This piece fastens a robot arm's hollow column to a flat plate. Take the plate's face as z = 0 and the column's axis as centre.

The plate has M5 threads on a 110 mm circle at 0°, ±60° and ±120°. The column is 94 mm outside and 78 inside, and its lower end is at z = 8. In that end are M4 threads on an 86 mm circle, every 30° except at 180°, and two 4 mm pin holes at 75° and 255°. A connector block overhangs the 180° side from z = 12 up.

A power cut at full speed twists the joint with 171 N m. Reckon with a friction of 0.11, 7.1 kN from each M5 and 4.4 kN from each M4. Nothing may stand out below z = 0. Stay within 140 mm across. Indoor use, 1,000 a year.

Both screw circles must hold 171 N m by friction. Five M5 give 5 × 7.1 × 0.11 × 55 = 215 N m, and eleven M4 give 11 × 4.4 × 0.11 × 43 = 229 N m. With every thread used, both have grip to spare.

The foot is a ring of 6061-T6, 126 mm across and 8 thick, turned from heavy tube with a 70 mm bore. A spigot of 77.94 mm rises 2 mm into the column and centres it.

The M4 screws come from below. Their 4 mm heads sit in 4.2 mm counterbores, so the underside stays flat, and 3.8 mm of metal remains under them. The M5 screws come from above, outside the column. Their counterbores are 3.5 mm deep and leave 4.5 mm. The two pin holes go right through, so the pins can be driven in from below once the column is on. The holes are milled from both sides, and the ring is anodised.

The part in CadQuery (millimetres):

```python
"""Base foot."""

import math
import cadquery as cq

CLEAR = {2: 2.4, 2.5: 2.9, 3: 3.4, 4: 4.5, 5: 5.5, 6: 6.6}  # ISO 273 medium
SLIDE_FIT = 0.06  # comes off a link's pilot (H7/f7), and off a square that slides
EDGE = 0.4  # lead-in chamfer
HOUSING_WALL = 4

# the large joint
SKIN = 94  # diameter of the arm at this joint
STATOR = 70
HOUSING = STATOR + 2 * HOUSING_WALL


def polar(radius, angle):
    return radius * math.cos(math.radians(angle)), radius * math.sin(math.radians(angle))


FOOT_D, FOOT_THICK, FOOT_CIRCLE, FOOT_SINK = 126, 8, 110, 3.5
FOOT_ANGLES = (-120, -60, 0, 60, 120)
COLUMN_SCREW_ANGLES, COLUMN_SINK = range(-150, 151, 30), 4.2  # the twelfth place is taken by the connector block's screws
COLUMN_PIN_D = 4
COLUMN_PIN_ANGLES = (75, 255)


def circle_of(diameter, angles, down=False):
    """Places on a bolt circle, facing up or down."""
    return [polar(diameter / 2, -angle if down else angle) for angle in angles]


COLUMN_CIRCLE = (SKIN + HOUSING) / 2

top = cq.Workplane("XY", origin=(0, 0, FOOT_THICK))
bottom = cq.Workplane(cq.Plane(origin=(0, 0, 0), xDir=(1, 0, 0), normal=(0, 0, -1)))  # its y is reversed

pilot = cq.Workplane("XY").circle((HOUSING - SLIDE_FIT) / 2).extrude(FOOT_THICK + 2)

foot = (
    cq.Workplane("XY")
    .circle(FOOT_D / 2)
    .extrude(FOOT_THICK)
    .faces(">Z")
    .edges()
    .chamfer(1.5)
    .union(pilot)
    .faces(">Z")
    .workplane()
    .hole(STATOR)
    .faces("<Z or >Z")
    .edges()
    .chamfer(EDGE)
)

# the mounting face: five M5 on a circle of 110
foot = (
    foot.copyWorkplane(top)
    .pushPoints(circle_of(FOOT_CIRCLE, FOOT_ANGLES))
    .cboreHole(CLEAR[5], 9.5, FOOT_SINK)
)

# column screws
foot = (
    foot.copyWorkplane(bottom)
    .pushPoints(circle_of(COLUMN_CIRCLE, COLUMN_SCREW_ANGLES, down=True))
    .cboreHole(CLEAR[4], 7.5, COLUMN_SINK)
)

# column pins
foot = (
    foot.copyWorkplane(bottom)
    .pushPoints(circle_of(COLUMN_CIRCLE, COLUMN_PIN_ANGLES, down=True))
    .cskHole(COLUMN_PIN_D, COLUMN_PIN_D + 2 * EDGE, 90)
)

result = foot
```
